Staff reach a delivery robot's battery from behind, through the back half of its drum-shaped housing. Design that half. Angles are from straight ahead, counterclockwise seen from above; heights are from the floor.

- The drum is 500 mm across at the foot, 30 mm up, and its top face is at 214.6 mm. A lid seals on the top face with tape at 225 to 231 mm radius, and stays on when this half is drawn off backward.
- Battery: 150 wide and 70 high, its underside at 92 mm. It slides straight out.
- The door is 199 × 83 mm with 8 mm corners, its middle 131 mm up, and lies within the drum's curve. Four M4 screws hold it to two blocks, cemented inside this half at the opening's sides; they reach in to 77.7 mm from the opening's middle.
- The front half ends 0.6 mm ahead of the middle plane, for a seam of 1.2 mm. It carries M4 threads behind this half's edges at ±92 degrees, 28 mm above and below 152 mm.
- M3 threads in steel tabs at 120, 173, 187 and 240 degrees, 59 mm up, faces at 245.7 mm radius; a bumper bonded to this half lies over them, with an 8 mm hole for each screw.
- A switch lead enters at 252 degrees, 45 mm up.
- Yearly need: 100.

The door decides most here. I cut an opening of 200 × 84 mm with 8 mm corners, which leaves the door 0.5 mm all round. Its lower edge is at 89 mm, so the battery passes 3 mm above it, with 25 mm to each side, or 2.7 mm where it passes the door's screw blocks.

The shell is ABS, vacuum formed and routed. That gives a large, smooth half drum without an injection mould for 100 a year. The 1 degree taper releases it from the tool. The sheet thins to 3.3 mm, so the top turns in as a flange to 221 mm radius. This holds the rim in shape above the big opening and gives the lid's tape its seat.

At each side two 4.5 mm holes take M4 screws into the front half, so the seam can't gape. Four countersunk M3 holes fix the foot; the screws' heads lie flat, and are reached through the bumper's holes. One 10 mm hole is for the switch's lead.

The model, in OpenSCAD:

```openscad
// Rear shell.

$fn = 96;

BODY_R = 250;
DRUM_FOOT = 30;
LID_TOP = 218;
DRUM_DRAFT = 1;
DRUM_SHOULDER = 12;
DRUM_WALL = 3.3;  // what an 8 mm sheet draws down to
SHELL_OPENING = 221;
SEAM_GAP = 1.2;
SEAM_ANGLES = [-92, 92];  // the drum's two shells meet at its sides, and draw off forward and backward
LID_T = 2;
SEAL_T = 2;
SEAL_SQUEEZE = 0.6;
DRUM_TOP = LID_TOP - LID_T - SEAL_T + SEAL_SQUEEZE;
RIBBON_Z = 45;
RIBBON_ARC = 170;
RIBBON_LEAD = 10;
RIBBON_END = RIBBON_ARC / 2 - 13;  // where the ribbon switch under the bumper has its lead, in degrees from the switch's middle
PORT_Z = 152;  // middle height of the seam's screws
DOOR_W = 200;
DOOR_H = 84;
DOOR_CORNER = 8;
DOOR_Z = 131;
DOOR_SCREW_Y = 28;
TAB_SCREW_Z = 59;
TAB_ANGLES = [-7, 7, 60, 120, 173, 187, 240, 300];
CLEAR_M3 = 3.4;
CLEAR_M4 = 4.5;
SUNK_HEAD_M3 = 6.72;
REAR_TABS = [for (angle = TAB_ANGLES) if (cos(angle) < 0) angle];
HOLE_DEPTH = 6;
ARC_STEPS = 16;
eps = 1;

function drum_r(z) = BODY_R - (z - DRUM_FOOT) * tan(DRUM_DRAFT);

function arc(centre, r, from, to) =
    [for (i = [0:ARC_STEPS])
        let (a = from + (to - from) * i / ARC_STEPS)
        centre + r * [cos(a), sin(a)]];

// Puts children on the plane that touches the drum at this angle from the front: its z points out, its y up.
module on_drum(angle, z) {
    rotate([0, 0, angle])
        translate([0, -drum_r(z), z])
            rotate([90 - DRUM_DRAFT, 0, 0])
                children();
}

module hole(d) {
    translate([0, 0, -HOLE_DEPTH])
        cylinder(d = d, h = HOLE_DEPTH + eps);
}

// A hole with a 90 degree countersink.
module sunk_hole(d, head) {
    rotate_extrude()
        polygon([
            [0, -HOLE_DEPTH],
            [d / 2, -HOLE_DEPTH],
            [d / 2, (d - head) / 2],
            [head / 2, 0],
            [head / 2, eps],
            [0, eps]
        ]);
}

// Half the section of the formed drum, with a flange under the lid.
module formed_section() {
    shoulder_z = DRUM_TOP - DRUM_SHOULDER;
    centre = [drum_r(shoulder_z) - DRUM_SHOULDER / cos(DRUM_DRAFT), shoulder_z];
    foot = [BODY_R, DRUM_FOOT];
    polygon(concat(
        [[SHELL_OPENING, DRUM_TOP]],
        arc(centre, DRUM_SHOULDER, 90, DRUM_DRAFT),
        [foot, foot - DRUM_WALL * [cos(DRUM_DRAFT), sin(DRUM_DRAFT)]],
        arc(centre, DRUM_SHOULDER - DRUM_WALL, DRUM_DRAFT, 90),
        [[SHELL_OPENING, DRUM_TOP - DRUM_WALL]]
    ));
}

// The half of the drum behind the seam.
module shell_blank() {
    intersection() {
        rotate_extrude($fn = 360)
            formed_section();
        translate([-BODY_R - eps, SEAM_GAP / 2, 0])
            cube([2 * (BODY_R + eps), BODY_R + eps, LID_TOP]);
    }
}

difference() {
    shell_blank();

    for (angle = REAR_TABS)
        on_drum(angle, TAB_SCREW_Z)
            sunk_hole(CLEAR_M3, SUNK_HEAD_M3);

    // Door
    on_drum(180, DOOR_Z)
        linear_extrude(60, center = true)
            offset(r = DOOR_CORNER)
                square([DOOR_W - 2 * DOOR_CORNER, DOOR_H - 2 * DOOR_CORNER], center = true);

    // Seam screws
    for (angle = SEAM_ANGLES, side = [-1, 1])
        on_drum(angle, PORT_Z)
            translate([0, side * DOOR_SCREW_Y, 0])
                hole(CLEAR_M4);

    // Ribbon lead
    on_drum(RIBBON_END + 180, RIBBON_Z)
        hole(RIBBON_LEAD);
}
```
